A grapple's shell swings on a steel pin. Near each end of the pin, one plate ties it to the shell's cross tube; this is the plate to design.

Taking the pin's axis as datum, x outward and y up with the shell open:
- Pin: 34.92 mm, kept from turning in the plate by a flag with an M10 screw, 38 mm from the axis at 53° above x.
- Cross tube: 70 mm outside, steel, centred at (81, 26).
- Ribs of the shell occupy the tube's outer side, from 50° below x to 76° above it.
- Several plates are joined to one tube, and the pin must slide through all of them.
- Load at the pin: up to 80 kN in any direction across it, with shocks.
- Dust and rubble all round.
- 1,200 a year, with no forging dies.

80 kN on a 35 mm pin asks for thickness first. With 20 mm of S355 the bearing pressure is 80,000 / (35 × 20) = 114 MPa. A radius of 48 mm leaves 30 mm of steel beside the bore, so the pull there is about 66 MPa.

The plate is plasma-cut, and the pin's hole is then bored to 35.2 mm. That is 0.28 mm over the pin: room for what welding leaves out of line. A mandrel through all the bores holds the plates while they are welded.

Towards the tube the plate becomes an open collar of radius 47 mm. It clasps the 234° that the ribs leave free, which gives about 143 mm of weld on each face. Its seat is 71 mm wide, 1 mm over the tube, because a plasma-cut edge isn't exact. A crown of radius 40 mm rises above the collar. The flag's M10 hole is tapped right through.

The model, in build123d:

```python
"""Hinge lug."""

from math import asin, atan2, cos, degrees, hypot, radians, sin
from build123d import *

def polar(r, angle, about=(0, 0)):
    return about[0] + r * cos(radians(angle)), about[1] + r * sin(radians(angle))


TUBE_AT = (81, 26)
TUBE_D = 70
COLLAR_PLAY = 1
LUG_T = 20
LUG_R = 48
LUG_CROWN = (62, 48, 40)
COLLAR_R = 47
COLLAR_GAP = (-50, 76)  # the ribs take this sector of the tube
PIN_D = 35
LUG_BORE = PIN_D + 0.2  # room for what the welding jig leaves out of line
FLAG_REACH = 38
FLAG_ANGLE = 53
LUG_SCREW = polar(FLAG_REACH, FLAG_ANGLE)


def belt(*wheels):
    """An outline drawn anticlockwise round circles (x, y, r): r is negative in a hollow and 0 at a sharp corner."""
    spans = []
    for (x0, y0, r0), (x1, y1, r1) in zip(wheels, wheels[1:] + wheels[:1]):
        heading = degrees(atan2(y1 - y0, x1 - x0) - asin((r1 - r0) / hypot(x1 - x0, y1 - y0)))
        spans.append((polar(r0, heading - 90, (x0, y0)), polar(r1, heading - 90, (x1, y1)), heading))
    with BuildSketch() as sketch:
        with BuildLine():
            for (_, _, r), before, after in zip(wheels, spans[-1:] + spans, spans):
                if r:
                    TangentArc(before[1], after[0], tangent=polar(1, before[2]))
                Line(after[0], after[1])
        make_face()
    return sketch.sketch


def bore_chamfer(part, d, size=0.5):
    """The mouths of all bores of this diameter get their lead-in."""
    chamfer([e for e in part.edges().filter_by(GeomType.CIRCLE) if abs(e.radius - d / 2) < 0.01], size)


wheels = [(0, 0, LUG_R), (*TUBE_AT, COLLAR_R), LUG_CROWN]
thickness = LUG_T
pins = [(0, 0)]
screws = [LUG_SCREW]

outline = belt(*wheels)
with BuildPart() as arm:
    with BuildSketch():
        add(outline)
        Polygon(TUBE_AT, *[polar(3 * TUBE_D, a, TUBE_AT) for a in COLLAR_GAP], align=None, mode=Mode.SUBTRACT)
        with Locations(polar(COLLAR_PLAY / 2, sum(COLLAR_GAP) / 2, TUBE_AT)):  # pushed home against the tube
            Circle((TUBE_D + COLLAR_PLAY) / 2, mode=Mode.SUBTRACT)
        with Locations(*pins):
            Circle(LUG_BORE / 2, mode=Mode.SUBTRACT)
        for screw in screws:
            with Locations(screw):
                Circle(10 / 2, mode=Mode.SUBTRACT)  # M10
    extrude(amount=thickness)
    bore_chamfer(arm, LUG_BORE)

result = arm.part
```
